Seal a touch screen into the flat back of a robot's plastic body.

- Screen bezel: 200 × 126 mm, corners of 8 mm.
- Opening in the body: 168 × 100 mm, corners of 8 mm, on the same centre.
- Four M5 screws on a rectangle of 184 × 104 mm go into rivet nuts, whose heads are 10 mm wide and stand 1 mm proud of the body. The bezel rests on these heads.
- Splashed soup must not reach the opening, neither from the bezel's edge nor from the screw holes.
- The screen may be taken out for repair.
- 120 a year.

The rivet nuts' heads hold the bezel 1 mm off the body, so the seal has to fill exactly that gap. Self-adhesive closed-cell foam of 1.5 mm does it: the screws squeeze it by a third, and the heads stop them from crushing it further. Closed cells don't soak up soup.

The outline follows the bezel, and the inside follows the opening. That leaves a frame 16 mm wide at the ends and 13 mm along the top and bottom.

Four holes of 10.5 mm clear the heads. Between each hole and the opening more than 5 mm of foam remains, so the ring is unbroken inside the screws, and what seeps in at a screw hole can't reach the opening. Laser cutting needs no die.

CAD program (CadQuery, mm):

```python
"""Screen gasket. Closed-cell foam under the bezel, which stands on the rivet nuts' heads and squeezes it by a third; it is unbroken inside the screws."""

import cadquery as cq

GASKET_T = 1.5
SCREEN_CUT = (168, 100)
SCREEN_SCREWS = (184, 104)
SCREEN_BEZEL = (200, 126, 8)
SCREEN_CUT_R = 8
SCREEN_R = 8
RIVET_NUTS = {5: (7, 10, 1, 15.5, 5.5), 6: (9, 13, 1.5, 18, 6.5)}  # hole, head, its thickness, length, thread length

opening = cq.Workplane("XY").rect(*SCREEN_CUT).extrude(GASKET_T).edges("|Z").fillet(SCREEN_CUT_R)

gasket = (
    cq.Workplane("XY")
    .rect(*SCREEN_BEZEL[:2])
    .extrude(GASKET_T)
    .edges("|Z")
    .fillet(SCREEN_R)
    .cut(opening)
    .faces(">Z")
    .workplane(origin=(0, 0, 0))
    .rarray(*SCREEN_SCREWS, 2, 2)
    .hole(RIVET_NUTS[5][1] + 2 * 0.25)
)

result = gasket
```
